- Needed: 4,000 a year, for a double-acting air cylinder at up to 7 bar.
- It runs in a honed, anodised 20 mm H8 barrel, greased for life, and is the rod's second bearing. The side load on its rear edge reaches 91 N.
- Datum: its front face. The rod's 7.4 mm shoulder bears 0.5 mm behind it. From there the rod has a 5.59 mm pilot for 2 mm, a relief with a 4 x 1 O-ring to 3.5 mm, and an M5 stud to 9.5 mm.
- Seal: double-acting ring 20 x 14 x 2.2. Air holes in the barrel reach 0.7 mm behind the front face at one end of the stroke and begin 4.2 mm behind it at the other; the seal must not touch them.
- Two bumper rings, 14 x 7.4 x 1 mm: the front one stands 0.5 mm proud, the rear one must stay on by itself.
- The cover behind has a dish 8.6 mm wide and 5.1 mm deep for whatever projects.

Lands, seal groove, pilot bore and thread must run true to each other, so the piston is turned in one chucking from aluminium 6061-T6, which also keeps the moving mass low.

The disc is 19.95 mm across and 5 mm wide. The air holes leave the seal a space from 0.7 to 4.2 mm, and a 2.4 mm groove starting at 1.3 mm lies inside it. Behind the groove a 1.3 mm land remains, 1.1 of it inside the chamfer, and carries 91/(20 x 1.1) = 4.1 MPa.

A recess 15 mm wide and 0.5 deep takes half the front bumper and leaves it room to bulge. The web between recess and seal groove is 0.8 mm.

Five millimetres are too short for the pilot and a useful thread, so an 8 mm hub extends the piston to 10 mm and gives 6 mm of M5. The rear bumper snaps over the hub into a 7.4 mm neck.

The model, in OpenSCAD:

```openscad
// Piston. Along z from the front face

$fn = 96;

BORE = 20;
EDGE = 0.2;  // broken edges
LEAD = 0.3;  // lead-in of seats and shaft ends
SEAL_LEAD_ANGLE = 30;  // ramps that a seal passes
RELIEF_WIDTH = 1.5;
STUD_THREAD = 5;
PILOT_D = 5.6;
PILOT_LENGTH = 2;
PISTON_PLAY = 0.05;
PISTON_WIDTH = 5;
PISTON_LENGTH = 10;  // over the hub
PISTON_FRONT_LAND = 1.3;  // its web behind the bumper's recess holds the seal; the rear land takes the rest of the width
HUB_D = 8;
PISTON_GROOVE_D = 14;
PISTON_GROOVE_WIDTH = 2.4;
BUMPER_THICKNESS = 1;
BUMPER_RECESS_D = 15;  // in piston and cover, with room to bulge
BUMPER_PROUD = 0.5;  // above the recess that it lies in
NECK_D = 7.4;  // of rod and hub, where a bumper sits
NECK_WIDTH = 1.1;
SEAL_RAMP = tan(SEAL_LEAD_ANGLE);
BUMPER_RECESS = BUMPER_THICKNESS - BUMPER_PROUD;
PILOT_DEPTH = PILOT_LENGTH + RELIEF_WIDTH;

r = (BORE - PISTON_PLAY) / 2;
eps = 0.01;

// Half section, x is the radius and y the height
module profile() {
    difference() {
        union() {
            polygon([
                [0, 0],
                [r - LEAD, 0],
                [r, LEAD],
                [r, PISTON_WIDTH - EDGE],
                [r - EDGE, PISTON_WIDTH],
                [0, PISTON_WIDTH]
            ]);
            polygon([
                [0, 0],
                [HUB_D / 2, 0],
                [HUB_D / 2, PISTON_LENGTH - LEAD],
                [HUB_D / 2 - LEAD, PISTON_LENGTH],
                [0, PISTON_LENGTH]
            ]);
        }

        // Seal groove and the rear bumper's neck
        translate([PISTON_GROOVE_D / 2, PISTON_FRONT_LAND])
            square([r, PISTON_GROOVE_WIDTH]);
        translate([NECK_D / 2, PISTON_WIDTH])
            square([r, NECK_WIDTH]);
    }
}

module piston() {
    difference() {
        rotate_extrude()
            profile();

        // Front bumper's recess, the rod's pilot bore and its thread
        translate([0, 0, -eps])
            cylinder(d = BUMPER_RECESS_D, h = BUMPER_RECESS + eps);
        translate([0, 0, BUMPER_RECESS - eps]) {
            cylinder(r1 = PILOT_D / 2 + (LEAD + eps) * SEAL_RAMP, r2 = PILOT_D / 2, h = LEAD + eps);
            cylinder(d = PILOT_D, h = PILOT_DEPTH + eps);
            cylinder(d = STUD_THREAD, h = PISTON_LENGTH);
        }
    }
}

piston();
```
